- Four of these hold a louver inside a cryopump's radiation shield, a copper cup of 188 mm bore, and lead the louver's heat into the cup.
- Datum: the cup's axis and the plane of its mouth. Each seat faces the mouth, 30.6 mm inside it.
- A 2 mm louver tab is drawn up against the seat by an M4 screw, 86 mm from the axis. Indium foil, 0.2 mm thick and 10 mm across, lies between. The screw reaches 9.4 mm past the foil.
- A spring washer under the screw's head gives 210 N.
- Heat: 418 W/m² × 66 cm² / 4 = 0.7 W each.
- An array 128 mm across must pass between the lugs afterwards.
- High vacuum at about 80 K, warmed to 60 °C every few weeks. No trapped gas.
- 1,600 a year.

The brief asks for a flat seat, a thread and a short way for heat into the cup. I mill the lug from OFHC copper, solder it in and nickel plate it together with the shield.

- **Back:** curved to 94 mm radius, so the whole 12 × 8 mm face lies on the cup's wall and the solder gap stays thin.
- **Width 12 mm:** it covers the 10 mm foil with 1 mm to spare on each side.
- **Height 8 mm:** this gives the M4 thread two diameters of length, because copper is soft after soldering. The hole goes right through, so it holds no gas and the longer screw can't bottom.
- **Inner face:** flat, 80 mm from the axis. That leaves 4 mm of copper beside the thread and 16 mm to the array as it passes.

The heat runs 8 mm from screw to wall: 0.7 W × 0.008 m / (400 W/m·K × 96 mm²) is about 0.15 K.

The part in CadQuery (millimetres):

```python
"""Shield lug.

Origin: the screw's axis in the plane of the seat, 86 mm from the cup's axis
and 30.6 mm inside its mouth. +X points to the cup's wall, +Z away from the mouth.
"""

import cadquery as cq

SHIELD_BORE = 188
LUG_R, LUG_IN, LUG_W, LUG_H = 86, 80, 12, 8

lug = (
    cq.Workplane("XY")
    .center(-LUG_R, 0)
    .circle(SHIELD_BORE / 2)
    .extrude(LUG_H)
    .intersect(
        cq.Workplane("XY", origin=(LUG_IN - LUG_R, 0, 0))
        .box(SHIELD_BORE, LUG_W, LUG_H, centered=(False, True, False))
    )
)
lug = lug.cut(cq.Workplane("XY").circle(4 / 2).extrude(LUG_H))  # M4

result = lug
```
